- Stands in front of a robot's lifting stage, catches the stage's buffer at full depth and holds a shelf below.
- Datum: inner face of the carriage's side plate (x = 0), the stage's front face (y = 0, negative to the front), the shelf's top (z = 0).
- Side plate: 12 mm thick, front edge at y = −23; M6 clearance holes at y = −14, z = 11 and 106.
- Shelf: 10 mm thick; M5 clearance holes at x = 26 and 63, y = −14, screws from below.
- Buffer: comes down at x = 36, y = −11 and must land at z = 117.
- The stage moves past y = 0 at up to 0.86 m/s.
- Loads: 2.5 kN down from the buffer; 1.3 kN up through the shelf.
- Two per robot, 800 a year.

The buffer lands 36 mm from the only support, so the yoke must resist being prised off the side plate. The moment is 2.5 × 36 = 90 N m. The upper M6 screw sits 106 mm above the lower edge and feels 0.85 kN, which is little for it.

I mill the yoke all over from 6061-T6 plate, 71 × 18 × 117 mm. Its rear face stays 5 mm clear of the moving stage. A 38 × 71 mm window takes out about 130 g that the carriage would otherwise have to move. The bar above it is 22 mm high. Nothing outside the yoke holds its far end, so I take it as a cantilever from the upright at the side plate, with the buffer 36 − 14 = 22 mm out: 2.5 × 22 = 55 N m, or about 38 MPa. 6061-T6 yields at about 240 MPa.

The M6 threads enter from the side and the M5 threads from below. All are blind, in the solid bar under the window or the one above it. The window's corners have a 6 mm radius for the cutter.

CAD program (CadQuery, mm):

```python
"""Yoke. The brief's datum lies at x = -48, y = -7, z = 118 here; the axes point the same way."""

import math
import cadquery as cq


def middle(span):
    return (span[0] + span[1]) / 2


def size(span):
    return span[1] - span[0]


PITCH = {3: 0.5, 4: 0.7, 5: 0.8, 6: 1, 8: 1.25, 10: 1.5, 12: 1}  # M12 is the fine thread of switches and air fittings
PLATE = 12
SEAT_DEPTH = 1

EG20_BLOCK_H = 28  # HIWIN EG20
HG15_BLOCK_H = 28  # HIWIN HG15
CARRIAGE_Y = (-85, 219)
CROSS_BEAM_Y = (139, CARRIAGE_Y[1])
FRONT_RAIL_Y = CROSS_BEAM_Y[0] + SEAT_DEPTH
ARM_PLATE_Y = (FRONT_RAIL_Y - EG20_BLOCK_H - PLATE, FRONT_RAIL_Y - EG20_BLOCK_H)
STAGE_X = (-20, 20)
SIDE_PLATE = ((STAGE_X[0] - HG15_BLOCK_H - PLATE, STAGE_X[0] - HG15_BLOCK_H), (-30, ARM_PLATE_Y[0]), (62, 235))
YOKE, YOKE_WINDOW = ((SIDE_PLATE[0][1], 23), (SIDE_PLATE[1][0], -12), (118, SIDE_PLATE[2][1])), ((-34, 4), (142, 213))
YOKE_SCREWS = dict(d=6, length=25, grip=PLATE, points=[(middle(YOKE[1]), z) for z in (129, 224)])
SHELF_Z = (YOKE[2][0] - 10, YOKE[2][0])
SHELF_SCREWS = dict(d=5, length=20, grip=size(SHELF_Z), points=[(x, middle(YOKE[1])) for x in (-22, 15)])


def blind_thread(face, d, length, grip, points):
    """The threads and their tap drill holes, running along the normal of the workplane face."""
    depth = math.ceil(length - grip + 1.5 * PITCH[d])
    mouths = face.pushPoints(points)
    thread = mouths.circle(d / 2).extrude(depth)
    drill = mouths.circle((d - PITCH[d]) / 2).extrude(depth + 2 * PITCH[d])
    return thread.union(drill)


x, y, z = YOKE
window_x, window_z = YOKE_WINDOW

window = (
    cq.Workplane("XZ", origin=(middle(window_x), y[1], middle(window_z)))
    .rect(size(window_x), size(window_z))
    .extrude(size(y))
    .edges("|Y")
    .fillet(6)
)

yoke = (
    cq.Workplane("XY", origin=(x[0], y[0], z[0]))
    .box(size(x), size(y), size(z), centered=False)
    .cut(window)
    .cut(blind_thread(cq.Workplane("YZ", origin=(x[0], 0, 0)), **YOKE_SCREWS))
    .cut(blind_thread(cq.Workplane("XY", origin=(0, 0, z[0])), **SHELF_SCREWS))
)

result = yoke
```
